- One of the two end shoes of a block that stops a robot's swing. A dog pushes the block along a curved channel until it meets the end; a crush core between the shoes then folds.
- Channel: 40.4 mm wide on a mean radius of 282 mm, 88 mm from floor to cover.
- Core: 34 wide, 76 high, 72 long, standing 1 mm above the channel's floor. The block is 100 mm long over both shoes.
- The dog is 20 mm thick. Its round nose strikes at 39 mm above the floor, from either side.
- Force while the core folds: 168 kN, once; the block is then renewed.
- The core must not slip out of the shoe as the block slides about in daily use.
- 3,000 a year.

A straight-sided block would jam in a curved channel, so each shoe is a half round of 40 mm diameter: it can turn a little as it slides and also fits the channel's round end. It is turned from bar and milled to the half. At 87.4 mm long it has 0.6 mm of play under the cover.

The flat side has a groove 6 mm deep and 34.4 wide, into which the core's end is bonded. It runs the full height, so one straight cut makes it, and it leaves 14 mm of steel behind the core.

The dog presses on only 20 of the core's 76 mm, so the shoe bends: 84 kN × 14 mm = 1.2 kN m. Soft steel would fold there and crush only the core's middle. The 42CrMo4 is therefore hardened and tempered to 40 HRC. Its surface yields a little even so, and the section folds at about 1.4 kN m, so a block from the first lot is crushed as a test.

CAD program (build123d, mm):

```python
"""Sliding stop."""

from build123d import *

def broken(profile):
    """The corners of a profile; a third number at a corner is a chamfer."""
    points = []
    for before, here, after in zip(profile[-1:] + profile, profile, profile[1:] + profile[:1]):
        corner = Vector(here[:2])
        ends = [corner + (Vector(p[:2]) - corner).normalized() * here[2] for p in (before, after)] if here[2:] else [corner]
        points += [(p.X, p.Y) for p in ends]
    return points


def turned(profile, angle=360):
    """A profile of (radius, z) revolved about Z."""
    return Solid.revolve(Face(Wire.make_polygon([(r, 0, z) for r, z in broken(profile)])), angle, Axis.Z)


def slab(x, y, z):
    return Pos(x[0], y[0], z[0]) * Solid.make_box(x[1] - x[0], y[1] - y[0], z[1] - z[0])


def cut(*shapes):
    add(list(shapes), mode=Mode.SUBTRACT)


TOWER_H = 310
STOP_D = 40
STOP_FLOOR = 222
SHOE_SPAN = 60
CORE_L = 72
CORE_W = 34
STOP_L = TOWER_H - STOP_FLOOR - 0.6
SLIDING_STOP = [(0, 0), (STOP_D / 2, 0, 1), (STOP_D / 2, STOP_L, 1), (0, STOP_L)]  # half of this round is a shoe
CORE_SEAT_DEPTH, CORE_SEAT_W = (CORE_L - SHOE_SPAN) / 2, CORE_W + 0.4  # the core's end is bonded into this groove of the shoe

with BuildPart() as part:
    add(turned(SLIDING_STOP))
    split(bisect_by=Plane.YZ, keep=Keep.BOTTOM)
    cut(slab((-CORE_SEAT_DEPTH, 0), (-CORE_SEAT_W / 2, CORE_SEAT_W / 2), (0, STOP_L)))

result = part.part
```
